The horn turns a steering servo's output into a push or pull on the car's steering link. It fits a spline of 25 V-shaped teeth, 5.9 mm across the tips and 5.3 mm at the roots, which stands 3.8 mm above the servo's top face. An M3 × 6 screw with a head 5.6 mm across and 2.4 mm high goes into the end of the shaft. Links must attach anywhere from 18 to 22 mm off the axis, in steps, on either side. The servo can put 1.07 N·m into it. The user fits it by hand after centring the servo, and it should stay on the spline before the screw is in. One goes with each servo, 30,000 a year.

Two arms serve a link on either side. Each has 1.4 mm holes at 16, 19, 22 and 25 mm, which covers the range asked with a step to spare at both ends. The worst pull is at the innermost hole: 1.07 / 0.016 = 67 N, or 22 MPa on a 1.4 × 2.2 mm bearing area. Moulded PA6-GF30 takes that. The arms narrow from 12.6 mm at the hub to 7.2 mm at the tips.

The socket is 3.5 mm deep, so the hub stays 0.3 mm off the servo's face. Every fifth groove is 0.03 mm narrower than the spline's tooth. Those five grip, and the horn stays on until the screw is in.

A dish sinks most of the screw's head into a hump over the hub. Under it 1.6 mm of nylon is clamped, which leaves 4.4 mm of screw for the shaft's thread.

CAD program (CadQuery, mm):

```python
"""Horn."""

import math
import cadquery as cq

DRAFT = 1.0
ROOT_R = 0.3  # in the mouldings' inside corners
SLIP = 0.05  # the socket's clearance: a side at the spline's tips, on the diameter at its roots
SPLINE_TEETH = 25
SPLINE_D = 5.9
SPLINE_ROOT = 5.3
SPLINE_TOOTH = (0.84, 0.32)  # a tooth's width at root and tip, in pitches
HORN_HOLES, HORN_HOLE_D, HORN_TIP_R, HORN_W = (16, 19, 22, 25), 1.4, 3.6, 12.6
HORN_HUB_D, HORN_ARM_Z, HORN_ARM_T, HORN_TOP = 8.6, 3.4, 2.2, 7.2
HORN_HUMP, HORN_FLANK, HORN_DISH, HORN_DISH_Z = (9.6, 4.6), 35, (8.6, 6.0), 5.1
HORN_SOCKET, HORN_BORE = 3.5, 3.1
HORN_GRIP, HORN_GRIP_EVERY = 0.03, 5  # every fifth groove is so much narrower than the spline's tooth, the others fit it exactly


def polar(origin, radius, angle):
    return origin[0] + radius * math.cos(math.radians(angle)), origin[1] + radius * math.sin(math.radians(angle))


def lean(height, angle):
    return height * math.tan(math.radians(angle))


def spline_corners(tip=SPLINE_D + 2 * SLIP, root=SPLINE_ROOT, grip=0.0):
    """The spline's V teeth between two diameters, with a land at tip and root; grip thins every fifth."""
    width = lambda d: SPLINE_TOOTH[0] + (SPLINE_TOOTH[1] - SPLINE_TOOTH[0]) * (d - SPLINE_ROOT) / (SPLINE_D - SPLINE_ROOT)
    half = lambda d, k: 180 / SPLINE_TEETH * width(d) - math.degrees(grip / d) * (k % HORN_GRIP_EVERY == 0)
    tooth = ((root, -1), (tip, -1), (tip, 1), (root, 1))
    return [polar((0, 0), d / 2, 360 / SPLINE_TEETH * k + side * half(d, k)) for k in range(SPLINE_TEETH) for d, side in tooth]


def post(diameter, root, tip):
    """A round boss with draft and a radius at its root, from the root's height to the tip's."""
    r, rise = diameter / 2, math.copysign(ROOT_R, tip - root)
    return (
        cq.Workplane("XZ")
        .moveTo(r, root + rise)
        .lineTo(r - lean(abs(tip - root - rise), DRAFT), tip)
        .lineTo(0, tip)
        .lineTo(0, root)
        .lineTo(r + ROOT_R, root)
        .radiusArc((r, root + rise), 1.1 * rise)
        .close()
        .revolve(360, (0, 0, 0), (0, 1, 0))
    )


def turned(*profile):
    """A solid of revolution about z, from (radius, z) corners."""
    return cq.Workplane("XZ").polyline(profile).close().revolve(360, (0, 0, 0), (0, 1, 0))


reach, deck = HORN_HOLES[-1], HORN_ARM_Z + HORN_ARM_T


def plan(z, inset=0.0):
    """The horn's outline at a height: the hub's arcs and the tips', joined by their tangents."""
    slant = math.degrees(math.acos((HORN_W / 2 - HORN_TIP_R) / reach))
    hub_r, tip_r = HORN_W / 2 - inset, HORN_TIP_R - inset
    hub, right, left = (0, 0), (reach, 0), (-reach, 0)
    return (
        cq.Workplane("XY", origin=(0, 0, z))
        .moveTo(*polar(hub, hub_r, -slant))
        .lineTo(*polar(right, tip_r, -slant))
        .threePointArc((reach + tip_r, 0), polar(right, tip_r, slant))
        .lineTo(*polar(hub, hub_r, slant))
        .threePointArc((0, hub_r), polar(hub, hub_r, 180 - slant))
        .lineTo(*polar(left, tip_r, 180 - slant))
        .threePointArc((-reach - tip_r, 0), polar(left, tip_r, 180 + slant))
        .lineTo(*polar(hub, hub_r, 180 + slant))
        .threePointArc((0, -hub_r), polar(hub, hub_r, -slant))
        .close()
    )


arms = plan(HORN_ARM_Z).extrude(HORN_ARM_T, taper=DRAFT)

# the hump over the hub: its flanks lean in to the crest
crest = (
    cq.Workplane("XZ")
    .polyline([(-HORN_HUMP[0], deck), (HORN_HUMP[0], deck), (HORN_HUMP[1], HORN_TOP), (-HORN_HUMP[1], HORN_TOP)])
    .close()
    .extrude(HORN_W, both=True)
)
hump = plan(deck, inset=0.15).extrude(HORN_TOP - deck, taper=HORN_FLANK).intersect(crest)

socket = (
    cq.Workplane("XY")
    .polyline(spline_corners(root=SPLINE_ROOT + SLIP, grip=HORN_GRIP))
    .close()
    .extrude(HORN_SOCKET)
)
bore = turned(
    (0, 0),
    (SPLINE_D / 2 + 0.2, 0),
    (SPLINE_D / 2 - 0.4, 0.6),
    (HORN_BORE / 2, 0.6),
    (HORN_BORE / 2, HORN_DISH_Z),
    (HORN_DISH[1] / 2, HORN_DISH_Z),
    (HORN_DISH[1] / 2 + 0.02, HORN_DISH_Z + 0.5),
    (HORN_DISH[0] / 2, HORN_TOP),
    (0, HORN_TOP),
)
holes = (
    cq.Workplane("XY", origin=(0, 0, HORN_ARM_Z))
    .pushPoints([(side * r, 0) for r in HORN_HOLES for side in (-1, 1)])
    .circle(HORN_HOLE_D / 2)
    .extrude(HORN_ARM_T)
)

result = (
    arms.union(hump)
    .union(post(HORN_HUB_D, HORN_ARM_Z, 0))
    .cut(socket)
    .cut(bore)
    .cut(holes)
)
```
